Air at up to 0.7 MPa, with traces of oil, pushes a steel vane to and fro through 190 degrees. Your part stops it leaking past. Heights are from the vane's middle. The shaft has a hub 9 mm across and 13.4 high, and a blade of the same height, 3 thick, out to radius 11.7. Two 2.5 mm holes go through the blade at radius 9, at ±3.5. The chamber is 26 across and 16 high, with corners of radius 1. Its two halves meet 1.6 below the middle, in a vee 0.35 deep and 1.2 high. In floor and roof the shaft passes through 6.5 mm bores. Opposite the middle of the vane's swing stands a fixed partition, 11 wide; its own seal presses on the hub from floor to roof. The vane makes 0.6 N m at 0.5 MPa and must deliver 0.3, so friction counts. We need 1,000 a year.

A leak would start at any joint between a blade seal and a hub seal, so there is no joint. One lip runs unbroken round the blade and across both ends of the hub. It is NBR of 70 Shore A, which stands the oil, compression moulded and bonded on the shaft. The rubber also flows through the two holes in the blade and locks itself there.

To limit friction, only the lip touches the chamber. It is 0.5 mm wide, while the body behind it stays 0.25 mm clear of the chamber. The lip is moulded 0.25 mm proud; after shrinkage I expect a squeeze of about 12%, to be confirmed by a torque test.

The body covers the blade with 1 mm on each flank. At the hub the lips run at radius 4.0 to 4.5, on flat metal outside the 6.5 mm bores. Their outer side is drawn flush with the hub, because the partition's seal rubs there too, on steel and rubber alike. A small bead on the blade's lip fills the vee where the chamber halves meet.

CAD program (CadQuery, mm):

```python
"""Vane seal."""

import math
import cadquery as cq

SEAL_RAMP = 30
SEAM_Z = 26
VANE_Z = 27.6
CHAMBER_D, CHAMBER_H, CHAMBER_CORNER = 26, 16, 1
CHAMBER_LEAD = 0.35  # the lead-ins of the two halves make a vee at the seam, which a bead on the blade's lip fills
HUB_D = 9
SEAL_JOURNAL = 6.4
SHAFT_SEAL_Z = 9.15
VANE_T, VANE_R, VANE_H, VANE_ROOT = 3, 11.7, 13.4, 4.2
ANCHOR_D, ANCHOR_Y, ANCHOR_Z = 2.5, 9, 3.5  # holes through which the rubber locks itself to the vane
LINING_T, LINING_GAP, LIP_W, LIP_SQUEEZE = 5, 0.25, 0.5, 0.25  # NBR of 70 Shore A, drawn as in the mould; once it has shrunk on the vane, the lip is squeezed 12%


def ramp(rise, angle=SEAL_RAMP):
    """Length of a cone that rises so far on the radius."""
    return rise / math.tan(math.radians(angle))


def make_vane(height):
    """The hub with its blade, with the middle of its height at z = 0."""
    hub, side = HUB_D / 2, VANE_T / 2
    tip = math.sqrt(VANE_R**2 - side**2)
    # centre of the root fillet, and the point where it meets the hub
    root_x = side + VANE_ROOT
    root_y = math.sqrt((hub + VANE_ROOT) ** 2 - root_x**2)
    meet_x, meet_y = (c * hub / (hub + VANE_ROOT) for c in (root_x, root_y))
    return (
        cq.Workplane("XY", origin=(0, 0, -height / 2))
        .moveTo(side, tip)
        .lineTo(side, root_y)
        .tangentArcPoint((meet_x, meet_y), relative=False)
        .threePointArc((0, -hub), (-meet_x, meet_y))
        .tangentArcPoint((-side, root_y), relative=False)
        .lineTo(-side, tip)
        .threePointArc((0, VANE_R), (side, tip))
        .close()
        .extrude(height)
    )


def make_vane_shaft():
    """The vane and its shaft, as far as the shaft seals."""
    anchors = (
        cq.Workplane("YZ", origin=(-VANE_T, 0, 0))
        .pushPoints([(ANCHOR_Y, -ANCHOR_Z), (ANCHOR_Y, ANCHOR_Z)])
        .circle(ANCHOR_D / 2)
        .extrude(2 * VANE_T)
    )
    journal = cq.Workplane("XY").cylinder(2 * SHAFT_SEAL_Z, SEAL_JOURNAL / 2)
    return make_vane(VANE_H).union(journal).cut(anchors)


def chamber_section(grow, inner, x):
    """The chamber's section toward +y from the radius inner, larger all round by grow, with a bead for the vee at the seam."""
    wall, seam = CHAMBER_D / 2 + grow, SEAM_Z - VANE_Z
    roof, corner = CHAMBER_H / 2 + grow, CHAMBER_CORNER + grow
    return (
        cq.Workplane("YZ", origin=(x, 0, 0))
        .moveTo(inner, -roof)
        .lineTo(wall - corner, -roof)
        .tangentArcPoint((wall, corner - roof), relative=False)
        .lineTo(wall, seam - ramp(CHAMBER_LEAD))
        .lineTo(wall + CHAMBER_LEAD, seam)
        .lineTo(wall, seam + ramp(CHAMBER_LEAD))
        .lineTo(wall, roof - corner)
        .tangentArcPoint((wall - corner, roof), relative=False)
        .lineTo(inner, roof)
        .close()
        .val()
    )


shaft = make_vane_shaft()
foot, crest, rise, rim = CHAMBER_H / 2 - LINING_GAP, CHAMBER_H / 2 + LIP_SQUEEZE, LINING_GAP + LIP_SQUEEZE, HUB_D / 2

chamber = (
    cq.Workplane("XY")
    .cylinder(2 * foot, CHAMBER_D / 2 - LINING_GAP)
    .edges("%CIRCLE")
    .fillet(CHAMBER_CORNER - LINING_GAP)
)
lining = (
    cq.Workplane("XY")
    .box(LINING_T, CHAMBER_D, 2 * crest, centered=(True, False, True))
    .union(make_vane(2 * crest))
    .intersect(chamber)
)

flanks = [(-LIP_W / 2 - 2 * rise, 2 * rise), (-LIP_W / 2, 0), (LIP_W / 2, 0), (LIP_W / 2 + 2 * rise, 2 * rise)]
blade_lip = cq.Workplane(
    obj=cq.Solid.makeLoft([chamber_section(LIP_SQUEEZE - drop, rim - LIP_W / 2, x) for x, drop in flanks], True)
)

# the hub's lips run on the flat floor and roof, outside the mouths of the shaft's bores
hub_lips = (
    cq.Workplane("XZ")
    .polyline([
        (rim - LIP_W - rise, -foot),
        (rim - LIP_W, -crest),
        (rim, -crest),
        (rim, crest),
        (rim - LIP_W, crest),
        (rim - LIP_W - rise, foot),
    ])
    .close()
    .revolve(360, (0, 0, 0), (0, 1, 0))
)

result = lining.union(blade_lip).union(hub_lips).cut(shaft)
```
